On each side of a tracked robot a roller lifts the upper run of the rubber belt to tighten it, and this part carries that roller's stub axle on the hull's side wall. With heights from the ground and the roller at its lowest, the axle's M6 screw lies on the centre line at 153 mm, two M5 clamping screws enter the wall 17 mm either side at 127 mm, and a vertical M5 jack screw pushes up from below at 85 mm. The roller must rise 30 mm and presses down with up to 350 N, 45 mm out from the part's middle; the belt's edge runs 17 mm from the wall, in mud, and 80 parts are needed a year.

The part only has to slide, be pushed and be clamped, so a flat 8 mm plate of 6061-T6 is enough. It is laser-cut, countersunk and anodised.

Two upright slots, 6 × 36 mm, pass the M5 screws and give the full 30 mm of lift. Being 34 mm apart, they also keep the plate from turning. The jack screw bears on the flat lower edge, so it sets the height while the clamping screws are loose and backs them up once they are tight.

The overhung roller bends the plate with 350 × 0.045 = 15.8 N m. Across the slots 38 mm of width remain, which gives about 39 MPa.

The axle's screw is countersunk from the wall's side, so that its head stays flush and the plate slides freely. Above the slots the plate tapers towards the axle.

The model, in CadQuery:

```python
"""Tension slide, at its lowest. x runs along the hull from the part's centre line, y is the height from the ground, and z runs outward from the robot's middle, with the wall's face at 171."""

import math
import cadquery as cq

CLEARANCE = {2.5: 2.9, 3: 3.4, 4: 4.5, 5: 5.5, 6: 6.6}  # ISO 273, medium
SUNK_HEAD = 2.24  # ISO 10642: head diameter over thread diameter

LUG_PITCH = 22.5
SPROCKET_TEETH = 24
SPROCKET_R = SPROCKET_TEETH * LUG_PITCH / math.tau
AXLE_Z = 95
BELT_INSIDE = 2
ROLLER_D = 52
BEAM = 8
TENSIONER_Z = AXLE_Z + SPROCKET_R - BELT_INSIDE - ROLLER_D / 2
TAKE_UP = 30
JACK_Z = 85
SLIDE_SCREW_AT = (17, 127)
HULL_X = 171
STUB_SCREW = 6

x, top = SLIDE_SCREW_AT

slide = (
    cq.Workplane("XY", origin=(0, 0, HULL_X))
    .polyline([
        (x + 8, JACK_Z),
        (x + 8, top + 8),
        (11, TENSIONER_Z + 14),
        (-11, TENSIONER_Z + 14),
        (-x - 8, top + 8),
        (-x - 8, JACK_Z),
    ])
    .close()
    .extrude(BEAM)
)
slide = slide.edges("|Z exc >Y").fillet(5)
slide = slide.edges("|Z and >Y").fillet(10)

# Slots for the slide screws
slots = (
    cq.Workplane("XY", origin=(0, top - TAKE_UP / 2, HULL_X))
    .pushPoints([(-x, 0), (x, 0)])
    .slot2D(TAKE_UP + 6, 6, 90)
    .extrude(BEAM)
)
slide = slide.cut(slots)

# Stub screw, sunk into the wall's side
slide = (
    slide.copyWorkplane(
        cq.Workplane(cq.Plane(origin=(0, TENSIONER_Z, HULL_X), xDir=(1, 0, 0), normal=(0, 0, -1)))
    )
    .cskHole(CLEARANCE[STUB_SCREW], SUNK_HEAD * STUB_SCREW, 90)
)

result = slide
```
